Needed 4,000 times a year, the outboard half of a two-part track sprocket has 20 teeth on a 24.3 mm pitch radius, which catch 3.2 mm round link bars. From the plane midway between the track's two rows of guide horns, outboard positive, in mm: the free space between the bars' ends runs from 12.8 to 16.5; the horns sweep the room within ±7.5 down to a radius of 17.9; the inner half has a cup of 14.2 bore with its floor at −11.5 and mouth at −8, and its own ring of 20 teeth, with which these must be in phase: a gap lies over the middle of each flat of the coupling's square; and the coupling's 8 square, corners R1.5, ends at −2 with an M4 thread. One M4 × 12 screw with a 9 mm washer goes in from outboard and clamps both halves with 400 N, and the drive gives at most 0.3 N m.

The horns need the space round the middle plane, so the teeth have to be carried from outside it. Ten spokes, 1.8 mm thick, slope outward from a central hub to a tooth ring at 14 to 16 mm. The ring stays 0.5 mm inside the track's edge and 1.2 mm clear of the link beside it.

It is moulded in ABS. The hub reaches back to −11.5 and ends in a 14 mm pilot that enters the inner half's cup. Its square socket is 10 mm deep, with two crush ribs on each flat to take out the backlash. The square fills only 9.5 mm of that, so the screw presses this hub on the inner half before the socket's floor can meet the square.

A deep well from outboard takes the washer and the screw's head. The floor under them is 2.5 mm thick, which leaves 8.2 mm of the screw in the thread. The sprue enters at that floor, and drilling the screw hole removes it, so no stub is left on a clamped face.

The model, in CadQuery:

```python
"""Outer sprocket. A tooth ring on ten dished spokes round a sunk hub, whose end is a pilot in the inner half."""

import cadquery as cq
from math import cos, pi, radians, sin, tan

DRAFT, SEAT_DRAFT, LEAD_IN = 1, 0.6, 0.3
M4_CLEAR = 4.5
PITCH = 7.6
KNUCKLE_R = 1.6
WALL, BLEND_R = 1.8, 0.8
RIB_R = 0.5
RIB_LEAD_IN = 1
TEETH, TOOTH_TIP_R, TOOTH_FLANK, SEAT_PLAY = 20, 26.5, 32, 0.2
PITCH_R = PITCH / 2 / sin(pi / TEETH)
RING_T, RING_BORE_R, RIM_DEPTH, RIM_T = 2, 17.5, 3.5, 1.2
OUTER_RING_FACE = 16
BAND_RS, BAND_DEPTH, RING_STUD_D = (19.5, 21.7), 0.5, 1.1
SPOKES, SPOKE_T, SPOKE_SAG, SPOKE_FOOT, SPOKE_SUNK = 10, 1.8, 0.9, 5, 0.6
BOSS_R, BOSS_FACE, BOSS_BORE_R, BOSS_RIM, BOSS_STEP = 10, 11.5, 5.25, 1.3, 0.4
KEY_HUB_R = 7.2
SPROCKET_SPLIT = -11.5
SCREW_FLOOR = 1
SCREW_FLOOR_T = 2.5
KEY_AF, KEY_CORNER_R = 8, 1.5  # a square, so that the two rings of 20 teeth are in phase whichever way they go on
KEY_PLAY, KEY_RIB_PITCH, KEY_CRUSH = 0.2, 4, 0.08


def polar(radius, angle, about=(0, 0)):
    return about[0] + radius * cos(radians(angle)), about[1] + radius * sin(radians(angle))


def draft(depth, angle=DRAFT):
    """How far a moulded wall leans over this depth."""
    return depth * tan(radians(angle))


def half_section(*points):
    """A profile of (radius, z) points, to be revolved about z; a third number rounds that corner."""
    outline = [point[:2] for point in points]
    section = cq.Sketch().polygon(outline + outline[:1])
    for r, z, corner_r in (point for point in points if len(point) == 3):
        section = section.reset().vertices(cq.NearestToPointSelector((r, z, 0))).fillet(corner_r)
    return cq.Workplane("XZ").placeSketch(section.reset())


def crush_rib(length):
    """A rib without draft for the wall of a moulded seat; it stands on the seat's floor and runs out in a lead-in."""
    return half_section(
        (0, 0), (RIB_R, 0), (RIB_R, length - RIB_LEAD_IN), (RIB_R / 3, length - LEAD_IN), (0, length - LEAD_IN)
    ).revolve(360, (0, 0, 0), (0, 1, 0))


def tooth_ring(z):
    """Round seats for the link bars, with straight flanks up to the tips."""
    seat_r = KNUCKLE_R + SEAT_PLAY
    seat_end = polar(seat_r, 90 + TOOTH_FLANK, (PITCH_R, 0))
    flank_end = polar(PITCH / 2, TOOTH_FLANK, seat_end)
    gap = (
        cq.Workplane("XY", origin=(0, 0, z))
        .moveTo(flank_end[0], -flank_end[1])
        .lineTo(seat_end[0], -seat_end[1])
        .threePointArc((PITCH_R - seat_r, 0), seat_end)
        .lineTo(*flank_end)
        .close()
        .extrude(RING_T)
    )
    gaps = cq.Workplane("XY").polarArray(0, 0, 360, TEETH).eachpoint(lambda loc: gap.val().moved(loc))
    return (
        cq.Workplane("XY", origin=(0, 0, z))
        .circle(TOOTH_TIP_R)
        .circle(RING_BORE_R + WALL / 2)
        .extrude(RING_T)
        .cut(gaps)
    )


def stud_band(z):
    """The sunk band on a tooth ring, less a stud under each tooth."""
    return (
        cq.Workplane("XY", origin=(0, 0, z))
        .circle(BAND_RS[1])
        .circle(BAND_RS[0])
        .polarArray(sum(BAND_RS) / 2, 180 / TEETH, 360, TEETH)
        .circle(RING_STUD_D / 2)
        .extrude(-BAND_DEPTH)
    )


def rounded_square(side, corner_r):
    return cq.Sketch().rect(side, side).vertices().fillet(corner_r).reset()


def key_socket(mouth, floor):
    """Takes the coupling's square. Two crush ribs on each flat centre it and leave no backlash."""
    depth = floor - mouth
    play, rib = KEY_PLAY + 2 * draft(depth - LEAD_IN, SEAT_DRAFT), crush_rib(depth)
    lead_in = (
        cq.Workplane("XY", origin=(0, 0, mouth))
        .placeSketch(rounded_square(KEY_AF + play + 2 * LEAD_IN, KEY_CORNER_R + play / 2 + LEAD_IN))
        .extrude(LEAD_IN, taper=45)
    )
    socket = (
        cq.Workplane("XY", origin=(0, 0, mouth + LEAD_IN))
        .placeSketch(rounded_square(KEY_AF + play, KEY_CORNER_R + play / 2))
        .extrude(depth - LEAD_IN, taper=SEAT_DRAFT)
        .union(lead_in)
    )
    across = KEY_AF - KEY_CRUSH + 2 * RIB_R
    floor_plane = cq.Plane(origin=(0, 0, floor), xDir=(1, 0, 0), normal=(0, 0, -1))
    for dx, dy in ((across, KEY_RIB_PITCH), (KEY_RIB_PITCH, across)):
        ribs = cq.Workplane(floor_plane).rarray(dx, dy, 2, 2).eachpoint(lambda loc: rib.val().moved(loc), True)
        socket = socket.cut(ribs)
    return socket


RIM_BACK = OUTER_RING_FACE - RIM_DEPTH
HUB_END_R = KEY_HUB_R - draft(BOSS_FACE - WALL - SPROCKET_SPLIT, SEAT_DRAFT)

ring_back, boss_back, boss_edge = OUTER_RING_FACE - RING_T, BOSS_FACE - WALL, BOSS_FACE - BOSS_STEP
spoke_low = (BOSS_R - BOSS_RIM / 2, boss_edge - SPOKE_SUNK)
spoke_high = (RING_BORE_R + RIM_T / 2, OUTER_RING_FACE - SPOKE_SUNK / 2)
spoke_envelope = (
    cq.Workplane("XZ")
    .moveTo(*spoke_low)
    .lineTo(spoke_low[0], SPOKE_FOOT)
    .lineTo(BOSS_R + LEAD_IN, SPOKE_FOOT)
    .lineTo(RING_BORE_R - LEAD_IN, RIM_BACK)
    .lineTo(spoke_high[0], RIM_BACK)
    .lineTo(*spoke_high)
    .sagittaArc(spoke_low, SPOKE_SAG)
    .close()
    .revolve(360, (0, 0, 0), (0, 1, 0))
)
spokes = (
    cq.Workplane("XY", origin=(0, 0, SPOKE_FOOT))
    .polarArray((BOSS_R + RING_BORE_R) / 2, 0, 360, SPOKES)
    .rect(RING_BORE_R - BOSS_R + 2 * WALL, SPOKE_T)
    .extrude(OUTER_RING_FACE - SPOKE_FOOT, taper=DRAFT)
    .intersect(spoke_envelope)
)

rim_lean, boss_lean, skirt_r = draft(RIM_DEPTH), draft(BOSS_FACE - SPOKE_FOOT), BOSS_R - BOSS_RIM

# Rim and teeth
rim = half_section(
    (RING_BORE_R - rim_lean, RIM_BACK), (RING_BORE_R + RIM_T - rim_lean, RIM_BACK), (RING_BORE_R + RIM_T, ring_back, BLEND_R / 2),
    (BAND_RS[0], ring_back), (BAND_RS[0], OUTER_RING_FACE), (RING_BORE_R, OUTER_RING_FACE)
).revolve(360, (0, 0, 0), (0, 1, 0))
toothed_rim = rim.union(tooth_ring(ring_back)).cut(stud_band(OUTER_RING_FACE))

# Hub, cored from behind, with a deep well for the screw
hub = half_section(
    (M4_CLEAR / 2, SPROCKET_SPLIT), (HUB_END_R - LEAD_IN, SPROCKET_SPLIT), (HUB_END_R, SPROCKET_SPLIT + LEAD_IN),
    (KEY_HUB_R, boss_back, BLEND_R / 2), (skirt_r, boss_back, BLEND_R / 2), (skirt_r + boss_lean, SPOKE_FOOT),
    (BOSS_R + boss_lean, SPOKE_FOOT), (BOSS_R, boss_edge), (skirt_r, boss_edge), (skirt_r - BOSS_STEP, BOSS_FACE), (BOSS_BORE_R, BOSS_FACE),
    (BOSS_BORE_R - draft(BOSS_FACE - SCREW_FLOOR), SCREW_FLOOR, BLEND_R / 2), (M4_CLEAR / 2, SCREW_FLOOR)
).revolve(360, (0, 0, 0), (0, 1, 0))

result = (
    toothed_rim
    .union(hub)
    .union(spokes)
    .cut(key_socket(SPROCKET_SPLIT, SCREW_FLOOR - SCREW_FLOOR_T))
)
```
